Requirements for the upper end piece of a drawbar spring. It presses on the spring, and it also stops the drawbar at the bottom of its swing.

- It sits on a 10 mm rod, under the rod's eye, which is 20 mm across and 12 mm thick.
- The compression spring is 45 mm outside and 35 mm inside. It pushes with 295 N at 94.9 mm length and 967 N at 51.7 mm.
- At 51.7 mm the drawbar must stop, before the coils close at about 42 mm.
- Inside the far end of the spring, a fixed seat has a raised face, 34 mm across and 4 mm high.
- A person leaning on the drawbar puts about 7.5 kN through the stop.
- It must pass through a 50 mm wide opening.

The wagon lives outdoors, and 1,000 caps are needed a year.

The stop can sit inside the spring, where it takes no extra room. So the cap is a 45 mm disc, 3 mm thick, with an 18 mm nose that points down the coils. The nose is 51.7 − 4 = 47.7 mm long and lands on the raised face almost 10 mm before the coils would close.

The nose alone would not centre the spring. The coils are 35 mm inside, so round 18 mm the spring's upper end could slip 8.5 mm sideways and hang over the edge of the disc. A shoulder under the disc, round the root of the nose, is therefore 34 mm across and 4 mm high like the seat's raised face. It leaves the spring (35 − 34) / 2 = 0.5 mm to either side.

At the stop, 7.5 kN on the chamfered end of the nose gives about 58 MPa. The spring bends the disc round the shoulder: 967 N at 3 mm gives about 18 MPa. Round the root of the nose, where disc and shoulder together are 7 mm thick, 967 N at 11 mm gives about 23 MPa.

All three diameters and the 10.2 mm bore are turned from free-cutting bar in one go, and the cap is plated.

One weak spot remains. The round eye touches the disc only beside the bore, so it will bed in under a hard push. That is to be tested.

The part in build123d (millimetres):

```python
"""Spring cap, drawn upside down: z = 0 is the face under the rod's eye, and the nose points toward +z. The nose meets the seat when the drawbar is down. The shoulder at its root centres the spring, like the seat's raised face."""

from math import atan2, cos, degrees, hypot, radians, sin
from build123d import *

HANDLE_DROP = 78
EYE = {5: (12, 6), 10: (20, 12)}  # DIN 444 head: across, thick
LEAD = 0.5
TONGUE_SLOPE = 11
HINGE_Y = 140
HINGE_Z = 66
HEEL_R = 38
HEEL_ANGLE = 8
TRUNNION_D = 20
TRUNNION_DROP = 17
SEAT_D = 45
SEAT_T = 3
SEAT_SPIGOT = (34, 4)
NOSE_D = 18
ROD_HOLE = 10.2


def polar(r, angle, centre=(0, 0)):
    return centre[0] + r * cos(radians(angle)), centre[1] + r * sin(radians(angle))


def turn(point, angle):
    return polar(hypot(*point), degrees(atan2(point[1], point[0])) + angle)


HINGE = turn((HINGE_Y, HINGE_Z), TONGUE_SLOPE)  # from the axle, along and above the tongue, the bar that the drawbar hinges on
HEEL = polar(HEEL_R, HEEL_ANGLE + TONGUE_SLOPE, HINGE)
HEEL_DOWN = polar(HEEL_R, HEEL_ANGLE + TONGUE_SLOPE - HANDLE_DROP, HINGE)
ROD_TRAVEL = HEEL[1] + TRUNNION_DROP - hypot(HEEL[0] - HEEL_DOWN[0], HEEL_DOWN[1] + TRUNNION_DROP)
HANDLE_COIL_L = HEEL[1] + TRUNNION_DROP - EYE[10][0] / 2 - TRUNNION_D / 2 - 2 * SEAT_T


def turned(outside, inside=(), start=0, lead=LEAD, sharp=()):
    """The half section of a turned piece in the XZ plane: steps of (diameter, length), with lead-in chamfers on all but the sharp corners."""
    def chain(steps):
        z, points = start, []
        for d, length in steps:
            points += [(d / 2, z), (d / 2, z + length)]
            z += length
        return points
    corners = chain(outside) + chain(inside or [(0, sum(length for _, length in outside))])[::-1]
    points = []
    for a, b, c in zip([corners[-1], *corners], corners, [*corners[1:], corners[0]]):
        u, v = Vector(a) - Vector(b), Vector(c) - Vector(b)
        if b[0] and v.cross(u).Z > 0 and min(u.length, v.length) > 2.5 * lead and 2 * b[0] not in sharp:
            points += [tuple(Vector(b) + way.normalized() * lead)[:2] for way in (u, v)]
        else:
            points.append(b)
    with BuildSketch(Plane.XZ) as section:
        Polygon(*points, align=None)
    return section.sketch


nose = HANDLE_COIL_L - ROD_TRAVEL - SEAT_SPIGOT[1]  # from the disc, shoulder included
with BuildPart() as p:
    revolve(turned([(SEAT_D, SEAT_T), SEAT_SPIGOT, (NOSE_D, nose - SEAT_SPIGOT[1])], [(ROD_HOLE, SEAT_T + nose)]))

result = p.part
```
